A sealed motor of about 17 kg is bolted up at its front flange, and its rear half rests in a saddle that must not force it out of line. Design the upright that joins this saddle to a 40 mm wide cross bar of the welded steel frame: two M8 bolts run lengthwise through the saddle, 34 mm either side of the motor's centre and 24 mm above the bar, with 18 mm flange nuts on your part. The saddle's own slots give the height; yours must let it shift 6 mm to either side. It carries about 100 N plus jolts, under fresh water, and we make 120 a year.

The load is small. What matters is that the motor decides where the saddle sits and the weld doesn't. So the two holes are level slots, 21 x 9 mm, which give an M8 bolt the 6 mm each way. Crossed with the saddle's upright slots, they let the bolts be tightened without pulling on the motor.

The plate is 4 mm S235, laser cut and welded on its lower edge to the bar, with the seam on the nuts' side only. The saddle lies flat on the other face, and at the bottom of its 6 mm travel it comes right down to the bar, so a seam there would hold it up. It is 102 mm wide, which leaves 6.5 mm beyond each slot. The top is 12 mm above the bolts, so the 18 mm nut flanges bear on metal above and below the slot. The upper corners are rounded to 8 mm. It is coated with the frame after welding.

The model, in OpenSCAD:

```openscad
// Saddle foot. About the middle of its bolts; its slots give the side.

$fn = 96;

RAIL = 40;
BEAM_TOP = 202;  // underside of the cross bar, above the ground
FLOOR_Z = BEAM_TOP + RAIL;  // top of the cross bar, on which the foot stands
PLATE_T = 4;
// crossed slots let the saddle find the motor, 6 each way
SADDLE_TRIM = 6;
SADDLE_BOLT_Y = 34;
SADDLE_BOLT_Z = FLOOR_Z + 24;
SADDLE_FOOT_W = 102;
CLEAR_8 = 9;

SADDLE_SLOT = CLEAR_8 + 2 * SADDLE_TRIM;

foot = FLOOR_Z - SADDLE_BOLT_Z;
half = SADDLE_FOOT_W / 2;
top = 12;
corner_r = 8;

eps = 0.01;

module outline() {
    hull() {
        translate([-half, foot])
            square([SADDLE_FOOT_W, top - corner_r - foot]);
        for (side = [-1, 1])
            translate([side * (half - corner_r), top - corner_r])
                circle(r = corner_r);
    }
}

module slot(length, width) {
    hull()
        for (side = [-1, 1])
            translate([side * (length - width) / 2, 0])
                circle(d = width);
}

difference() {
    linear_extrude(PLATE_T)
        outline();
    for (x = [-SADDLE_BOLT_Y, SADDLE_BOLT_Y])
        translate([x, 0, -eps])
            linear_extrude(PLATE_T + 2 * eps)
                slot(SADDLE_SLOT, CLEAR_8);
}
```
